Four status lamps of a pool skimmer sit inside a sealed box, and this piece carries the light of one lamp up to the outside of the deck. Measure from the seat, a downward-facing ring of 7.6 mm diameter on the deck's underside. From there a 4.5 mm hole leads up to the deck's outer surface, about 5.1 mm above. The box's clear lid ends 11.5 mm below the seat, and the lamp's board lies 19.4 mm below it. The piece is fitted from below and must not be pushed out through the top. Expect sun, chlorinated water and 65 °C; four per craft make 80,000 a year.

Light has to cross from the lid to the deck's surface, so the piece is a solid light pipe rather than a thin window. Polycarbonate passes light, is tough enough for a deck and is injection moulded.

The upper shank is 4.4 mm in diameter and fits the 4.5 mm hole. It ends 0.2 to 0.3 mm proud of the deck with a chamfered edge, so water doesn't stand on it. A collar 6.4 mm across and 1.5 mm thick bears on the seat from below. It stops the lens from being pushed out and gives the glue a face.

Below the collar the pipe runs down to 10.5 mm under the seat. That brings it within 1 mm of the lid without touching. It tapers from 3.8 to 3.4 mm, which lets it leave the mould.

The part in CadQuery (millimetres):

```python
"""Indicator lens."""

import math
import cadquery as cq

CROWN_R, CROWN_Y, CROWN_Z = 3400, 50, 163
LENS_AT, LENS_D = [(-50, 264), (-24, 267), (24, 267), (50, 264)], 4.4
LENS_SEAT, LENS_FOOT = 151, 140.5


def crown_z(y, down=0):
    return CROWN_Z - CROWN_R + math.sqrt((CROWN_R - down) ** 2 - (y - CROWN_Y) ** 2)


top, foot = crown_z(LENS_AT[0][1]) - LENS_SEAT, LENS_FOOT - LENS_SEAT
# a light pipe with a collar under the deck
lens = (
    cq.Workplane("XZ")
    .polyline([
        (0, foot),
        (1.7, foot),
        (1.9, -1.5),
        (3.2, -1.5),
        (3.2, 0),
        (LENS_D / 2, 0),
        (LENS_D / 2 - 0.05, top - 0.3),
        (LENS_D / 2 - 0.4, top + 0.1),
        (0, top + 0.1),
    ])
    .close()
    .revolve(360, (0, 0), (0, 1))
)

result = lens
```
